This panel closes the front of an outdoor robot and carries its sensor plate and lights. Sizes are from the chassis front wall (forward), the centre line (sideways) and the floor (up).

- Wall: 4.5 mm holes 100 to each side, 300 and 355 up. Cooling air leaves through slots within 84 of the centre, 303 to 369 up; keep it flowing and keep rain out. A 2 mm apron covers the wall's face up to 292.
- Sensor plate: flat back 16 forward, 268 to 375 up, with M4 threads opposite the wall's holes. Three sensors, 20 in diameter, stick out 6 behind it at 0 and 170 to each side, 317 up.
- Light bar: 396 × 14, flat-backed, centred 385 up; its 3 mm lead leaves 40 to the left, 384 up.
- Corner lenses, 46 long, stick on flat faces that slope back to the side skirts. These begin 18 behind the wall, 245 to 257 out.
- Body shell's edge: 395 up.

100 a year.

The panel is a flat front with two swept ends and few loads, so one laser-cut sheet with two bends does it. I use 2 mm aluminium 5052, which bends without cracking and takes paint.

The front face lies 16 mm ahead of the wall. Behind the sheet that leaves 14 mm, held by spacers on the four screws, and the cooling air escapes through this gap, 12 mm wide in front of the apron, while the panel shields the slots. The screws pass 4.5 mm holes into the sensor plate, so none shows in front.

The flat part reaches 203 mm to each side. The ends then run 45 mm out and 31 mm back, long enough for the 46 mm lenses, and stop 1.5 mm short of the skirts. Ends 2 mm longer along their slope would leave only 0.35 mm, and half a degree too much bend closes that gap. The height runs from 268 to 394 mm, 1 mm under the shell.

Three 22 mm holes clear the sensors, and a 7 mm hole passes the light's lead.

The model, in FreeCAD:

```python
"""Nose panel.

x runs back from the front axle, and the front face of the chassis front wall is at x = -126.
y runs to the robot's right from the centre line, z up from the floor.
"""

import math

import FreeCAD as App
import Part
from FreeCAD import Vector


def grid(us, vs):
    return [(u, v) for u in us for v in vs]


def both(v):
    return -v, v


CLEAR = {3: 3.4, 4: 4.5, 5: 5.5, 6: 6.6, 8: 9}
NOSE_TOP = 395
SKIRT_Z = 268
PANEL_T = 2
NOSE_X = -142
NOSE_Y = 203
WING = (30.87, 45.35)  # how far each swept end runs back and out; it stops 1.5 short of the skirt
NOSE_SCREWS = grid(both(100), (300, 355))
SONARS = grid((-170, 0, 170), (317,))
NOSE_LIGHT_Z = 385
NOSE_WAY = (-40, NOSE_LIGHT_Z - 1)
BEND_R = 6  # inside radius


def round_bends(sheet, x, height, radius):
    """Rounds the two upright edges at x."""
    edges = [e for e in sheet.Edges
             if abs(e.CenterOfMass.x - x) < 1e-3 and abs(e.Length - height) < 1e-3]
    return sheet.makeFillet(radius, edges)


def winged(x, half, wing, z, height):
    """An end panel whose outer face is at x, with both ends swept back."""
    back, out = wing
    length = math.hypot(back, out)
    turn = math.atan2(back, out)
    end_x, end_y = x + back, half + out
    inner_end_x = end_x + PANEL_T * out / length
    inner_end_y = end_y - PANEL_T * back / length
    inner_x = x + PANEL_T
    inner_half = half - PANEL_T * math.tan(turn / 2)
    corners = [
        (end_x, end_y), (x, half), (x, -half), (end_x, -end_y),
        (inner_end_x, -inner_end_y), (inner_x, -inner_half),
        (inner_x, inner_half), (inner_end_x, inner_end_y),
    ]
    points = [Vector(u, v, z) for u, v in corners]
    profile = Part.Face(Part.makePolygon(points + points[:1]))
    sheet = profile.extrude(Vector(0, 0, height))
    sheet = round_bends(sheet, x, height, BEND_R + PANEL_T)
    return round_bends(sheet, inner_x, height, BEND_R)


def make_nose_panel():
    panel = winged(NOSE_X, NOSE_Y, WING, SKIRT_Z, NOSE_TOP - 1 - SKIRT_Z)
    holes = []
    for points, d in ((NOSE_SCREWS, CLEAR[4]), (SONARS, 22), ([NOSE_WAY], 7)):
        for y, z in points:
            holes.append(Part.makeCylinder(d / 2, PANEL_T + 2, Vector(NOSE_X - 1, y, z), Vector(1, 0, 0)))
    return panel.cut(holes)


result = make_nose_panel()
Part.show(result)
```
